A camera, a lamp and cable joints need a housing beside a live overhead line, on the flat back of a gear case.

Distances in mm from the line's axis and the case's back:
- Fixing: two M4 screws come through the case, 47 in front of the line, level with it and 18 below, and stand out 9.
- Camera: 34 × 26, 27 deep with its lens, two M3 threads 18 apart in its rear. It looks at the line, 40 from the case and 16 below line height.
- Lamp: 5 mm, seen from the front, 108 from the case and 46 below.
- Three push-in grommets from below, for 12 mm holes in a 3 mm wall.
- A clear cover closes the side toward the line.
- A motor 42 in diameter sits on the case's back, its axis 66 below the line, and reaches 104 from the case. It comes 21 in front of the line, and its cable socket, 9 in diameter and 97 from the case, comes 26; stay clear of both.
- Sun and drizzle; 50 a year.

Fifty housings do not pay for a mould, so it is printed, in ASA because it stands in the sun. The closed front lies on the bed; walls and bosses rise from it and the open side ends up on top, toward the line.

The housing starts 24 mm in front of the line, which leaves room for a 2 mm cover before the motor. The cover's screw heads stand out another 2.4 mm, but only the lower one next to the case is beside the motor, whose round side has drawn back there; it clears by over 1 mm. The motor's socket passes 3 mm under the housing. It is 34 mm deep with a 3 mm front, so the 27 mm camera has 31 mm. The camera is screwed on through the front.

Walls are 3 mm, as the grommets need. Only the wall at the gear case is 11 mm thick: it takes threaded inserts in holes 10 mm deep, since M4 threads in printed plastic would strip.

The lower part is 28 mm longer than the upper and holds the lamp. Two 9 mm bosses and the 11 mm wall have 2.3 mm holes for the cover's three self-tapping screws.

The cover lies on the rim without a seal, so some drizzle creeps in. On a closed floor it would stand up to 2.5 mm deep around the grommets' inner lips, so the bottom wall has a 5 mm drain hole, 80 from the case and in line with the grommets. Its drips fall clear of the motor and its socket. The cable joints still get damp and go into glue-lined shrink sleeves.

CAD program (CadQuery, mm):

```python
"""Head box.

x runs along the line, from the case's back (0) to the housing's far end (-122); y is up from the line's axis.
z starts at the open side, 24 mm in front of the line's axis, and points away from the line.
So UP points to the closed front, and FRONT points down.
"""

import cadquery as cq

CLEAR = {2.5: 2.9, 3: 3.4, 4: 4.5, 5: 5.5, 6: 6.6}  # ISO 273 medium
HEAD_BOX_SCREWS = [(-47, 0), (-47, -18)]
HEAD_BOX, HEAD_BOX_Y, HEAD_BOX_WALL = [(0, 10), (-94, 10), (-94, -32), (-122, -32), (-122, -58), (0, -58)], (24, 58), 3
WINDOW_SCREWS, HEAD_CAMERA, LAMP_AT = [(-88, 4), (-116, -52), (-6, -52)], (-40, -16), (-108, -46)

HEAD_BOX_DEPTH = HEAD_BOX_Y[1] - HEAD_BOX_Y[0]
HEAD_BOX_INSERTS = [(up, -across - HEAD_BOX_Y[0]) for across, up in HEAD_BOX_SCREWS]
HEAD_BOX_GROMMETS = [(x, 16) for x in (-66, -46, -26)]
HEAD_BOX_DRAIN = [(-80, 16)]  # lets out the drizzle that creeps in past the cover

wall, (_, top), (step, mid), (left, bottom) = HEAD_BOX_WALL, HEAD_BOX[0], HEAD_BOX[2], HEAD_BOX[4]
room = [(-11, top - wall), (step + wall, top - wall), (step + wall, mid - wall), (left + wall, mid - wall), (left + wall, bottom + wall), (-11, bottom + wall)]

housing = (
    cq.Workplane("XY")
    .polyline(HEAD_BOX).close()
    .extrude(HEAD_BOX_DEPTH)
    .edges("|Z and (not >X)").fillet(6)
    .edges("|Z and >X").fillet(1)
    .faces(">Z").edges().chamfer(0.8)
)
cavity = (
    cq.Workplane("XY")
    .polyline(room).close()
    .extrude(HEAD_BOX_DEPTH - wall)
    .edges("|Z").fillet(3.5)
)
bosses = cq.Workplane("XY").pushPoints(WINDOW_SCREWS).circle(9 / 2).extrude(HEAD_BOX_DEPTH - wall)
housing = housing.cut(cavity).union(bosses)

groove = (
    cq.Workplane("XY", origin=(0, 0, HEAD_BOX_DEPTH - 0.6))
    .moveTo(step + 6, mid - 1)
    .rect(-6 - (step + 6), 2, centered=False)
    .extrude(1)
)
window_holes = cq.Workplane("XY").pushPoints(WINDOW_SCREWS).circle(2.3 / 2).extrude(11)
inserts = cq.Workplane("YZ").pushPoints(HEAD_BOX_INSERTS).circle(5 / 2).extrude(-10)
camera_holes = (
    cq.Workplane("XY", origin=(*HEAD_CAMERA, HEAD_BOX_DEPTH))
    .pushPoints([(-18 / 2, 0), (18 / 2, 0)])
    .circle(CLEAR[3] / 2)
    .extrude(-wall)
)
lamp_hole = cq.Workplane("XY", origin=(*LAMP_AT, HEAD_BOX_DEPTH)).circle(5.2 / 2).extrude(-wall)
underside = cq.Workplane("XZ", origin=(0, bottom, 0))
grommets = underside.pushPoints(HEAD_BOX_GROMMETS).circle(12 / 2).extrude(-(wall + 1))
drain = cq.Workplane("XZ", origin=(0, bottom, 0)).pushPoints(HEAD_BOX_DRAIN).circle(5 / 2).extrude(-(wall + 1))

result = (
    housing.cut(groove)
    .cut(window_holes)
    .cut(inserts)
    .cut(camera_holes)
    .cut(lamp_hole)
    .cut(grommets)
    .cut(drain)
)
```
